Each blade of a drone's propeller is moulded in glass-filled nylon and hangs on one bolt. An insert in the root must carry the blade's pull to that bolt.

- Datum: the bolt's axis; x runs out along the blade.
- A bronze bush, 14 mm outside and 14 mm long, is pressed into the insert and turns on the bolt.
- The insert must be buried in the root: an eye 36 mm in diameter and 14 mm thick, then a neck at least 30 mm wide and 13 mm thick.
- An inner nylon spar starts at x = 46. It hooks into the insert by a dovetail 4 mm long, 5 mm wide at the mouth and 8 mm at its head.
- Pull at top speed: 7.4 kN, varying with every flight.
- The nylon should see no more than 30 MPa of shear.
- 12,000 a year.

The pull has to pass from weak nylon into a small eye, so the insert needs strength at the eye and a large grip beyond it. A flat plate does both, and it can be cut by water jet. I take 5 mm 7075-T6, ream the eye for the bush, and anodise it. A laser would leave fine cracks in the melted edges of this alloy, and they would grow under a pull that varies with every flight.

The eye is 29 mm round, which leaves 7.5 mm on each side of the bush: 7,400 / (2 x 7.5 x 5) = 99 MPa. From a 22 mm neck the plate widens to 29 mm at its end, so it is also a wedge that can't draw out.

Six holes of 5.5 mm fill with nylon. Each pin of plastic shears on two faces, 285 mm² in all, so the nylon sees 26 MPa. The holes are staggered. Beside the pair nearer the bolt the metal carries about five sixths of the pull on 58 mm², or 107 MPa. A slot in the outer end takes the spar's dovetail.

The part in CadQuery (millimetres):

```python
"""Blade tang. Its eye takes the blade's pull, which the nylon in its holes hands over."""

import cadquery as cq

ROOT_HALF = 7
BLADE_BOLT_D = 10
TANG_T, TANG_D, TANG_NECK, TANG_W, TANG_L, TANG_KEY, TANG_KEYS = 5, 29, (20, 22), 29, 46, 5.5, [(14, 0), (22, 4.5), (22, -4.5), (30, 0), (36, 7), (36, -7)]      # a metal tang in the root takes the pull; the nylon keys into it
EYE_BUSH, SPAR_HOOK = (BLADE_BOLT_D + 0.05, 14, 2 * ROOT_HALF), (4, 5, 8)      # the spar hooks into the tang by a dovetail so long, so narrow and so wide


def mirrored(points):
    """Half an outline, and its image in the x axis."""
    return [*points, *[(x, -y) for x, y in reversed(points) if y]]


length, neck, head = SPAR_HOOK

shank = (
    cq.Workplane("XY")
    .polyline(mirrored([(TANG_L, TANG_W / 2), (TANG_NECK[0], TANG_NECK[1] / 2), (0, TANG_NECK[1] / 2)]))
    .close()
    .extrude(TANG_T / 2, both=True)
)

tang = (
    cq.Workplane("XY")
    .circle(TANG_D / 2)
    .extrude(TANG_T / 2, both=True)
    .union(shank)
    .edges("|Z")
    .edges(cq.selectors.BoxSelector((1, -TANG_D, -TANG_T), (TANG_D / 2, TANG_D, TANG_T)))
    .fillet(12)
)

tang = (
    tang.faces(">Z")
    .workplane(origin=(0, 0, 0))
    .hole(EYE_BUSH[1])
    .pushPoints(TANG_KEYS)
    .hole(TANG_KEY)
    .polyline(mirrored([(TANG_L, neck / 2), (TANG_L - length, head / 2)]))
    .close()
    .cutThruAll()
    .pushPoints([(TANG_L - length, 0)])      # room for the vestige of the spar's gate
    .circle(2)
    .cutThruAll()
)

result = tang
```
